- Bearing and base of the T-handle on a vacuum oven's door.
- Datum: the door's front face, on the spindle's axis. Skin and doubler are 3 mm thick together. They have a 13 mm hole for the spindle, and 4.5 mm holes 27 mm above and below it for M4 x 8 screws from inside, on 0.8 mm washers.
- The spindle is 9.95 mm thick, with a 12 mm shoulder that bears on this part's back. It turns by 90°. A 3 mm cross pin, 2.5 mm in front of the datum, reaches 8 mm from the axis and must be stopped at both ends of the turn. Seen from in front, it points 45° left of upright when latched, and 45° right of upright when open.
- The grip's underside is 30.5 mm in front of the door. A wave spring, 15.5 mm across and 2.5 mm high, presses against it with 44 N.
- A hand may turn with 1.5 N·m.
- The door's edge is 22.5 mm from the axis.
- 400 a year.

A handle feels solid if its spindle can't rock, so the bore should be long. The hub is 20 mm wide and 30 mm high, which gives 23.5 mm of full 10 mm bore between the spring's seat and the stop's pocket. That seat, 16.2 mm wide and 2 mm deep, hides most of the spring and leaves a gap of 0.5 mm under the grip.

A quarter-shaped pocket in the back, 4.5 mm deep, stops the turn. Its two walls lie 1.5 mm off the axis, so the pin meets each along its side. At 1.5 N·m the force is 1500 / 6.5 = 230 N. The round pin meets the flat wall on a line 3 mm long, with a peak of about 970 MPa by Hertz's formula. 6061-T6 begins to yield there at about 1.8 x 276 = 500 MPa, so the pin beds in. Even at a mere 276 MPa its mark would be 230 / (3 x 276) = 0.28 mm wide and 0.28² / (8 x 1.5) = 0.007 mm deep, so the stop holds.

The plate is 75 mm long, 21 mm wide in the middle and 8 mm thick beyond its central boss, which is 25 mm high. Its M4 threads are blind, so no screw shows in front; the screws enter by 8 - 3.8 = 4.2 mm. It is milled from flat bar, as 400 a year wouldn't repay a casting die, then powder coated with bore, threads and the whole back masked, since the pin and the spindle's shoulder would crush and wear a coat there.

The part in build123d (millimetres):

```python
"""Escutcheon."""

from build123d import *

SIDES = (-1, 1)
ON = (Align.CENTER, Align.CENTER, Align.MIN)
PITCH = {3: 0.5, 4: 0.7, 5: 0.8, 6: 1}
PLATE_L, PLATE_W, PLATE_END, PLATE_T, PLATE_SCREWS = 75, 21, 13.5, 8, 54
BOSS_L = 30
BOSS_H = 25
HUB_D = 20
HUB_H = 30
WAVE_SEAT, WAVE_SEAT_DEPTH = 16.2, 2  # the wave spring's counterbore in the hub
PLATE_THREAD = 5.3
PLATE_DRILLED = 6.4
SPINDLE_D = 10
PIN_D = 3
LATCH_TURN = 90
STOP_DEPTH = 4.5
STOP_PIN_ANGLE = 135


def circles(plane, points, d):
    """Round holes of one size."""
    with BuildSketch(plane) as sketch:
        with Locations(*points):
            Circle(d / 2)
    return sketch.sketch


def barrel(length, width, end):
    """Outline of the handle's plate and grip: bowed flanks and square ends."""
    with BuildSketch() as sketch:
        with BuildLine():
            for s in SIDES:
                ThreePointArc((s * end / 2, -length / 2), (s * width / 2, 0), (s * end / 2, length / 2))
                Line((-end / 2, s * length / 2), (end / 2, s * length / 2))
        make_face()
        fillet(sketch.vertices(), 1.5)
    return sketch.sketch


def stop_pocket():
    """The quarter that the spindle's stop pin sweeps."""
    with BuildSketch(Plane.XY.rotated((0, 0, STOP_PIN_ANGLE - LATCH_TURN))) as sketch:
        with Locations((-PIN_D / 2, -PIN_D / 2)):
            RectangleRounded(12, 12, 2.2, align=Align.MIN)
    return sketch.sketch


screws = [(0, s * PLATE_SCREWS / 2) for s in SIDES]
with BuildPart() as part:
    extrude(barrel(PLATE_L, PLATE_W, PLATE_END), BOSS_H)
    with Locations(*[(0, s * (BOSS_L + PLATE_L) / 2, PLATE_T) for s in SIDES]):
        Box(2 * PLATE_W, PLATE_L, BOSS_H, align=ON, mode=Mode.SUBTRACT)
    Cylinder(HUB_D / 2, HUB_H, align=ON)
    with Locations((0, 0, HUB_H)):
        CounterBoreHole(SPINDLE_D / 2, WAVE_SEAT / 2, WAVE_SEAT_DEPTH)
    extrude(stop_pocket(), STOP_DEPTH, mode=Mode.SUBTRACT)
    extrude(circles(Plane.XY, screws, 4 - PITCH[4]), PLATE_DRILLED, mode=Mode.SUBTRACT)
    extrude(circles(Plane.XY, screws, 4), PLATE_THREAD, mode=Mode.SUBTRACT)

result = part.part
```
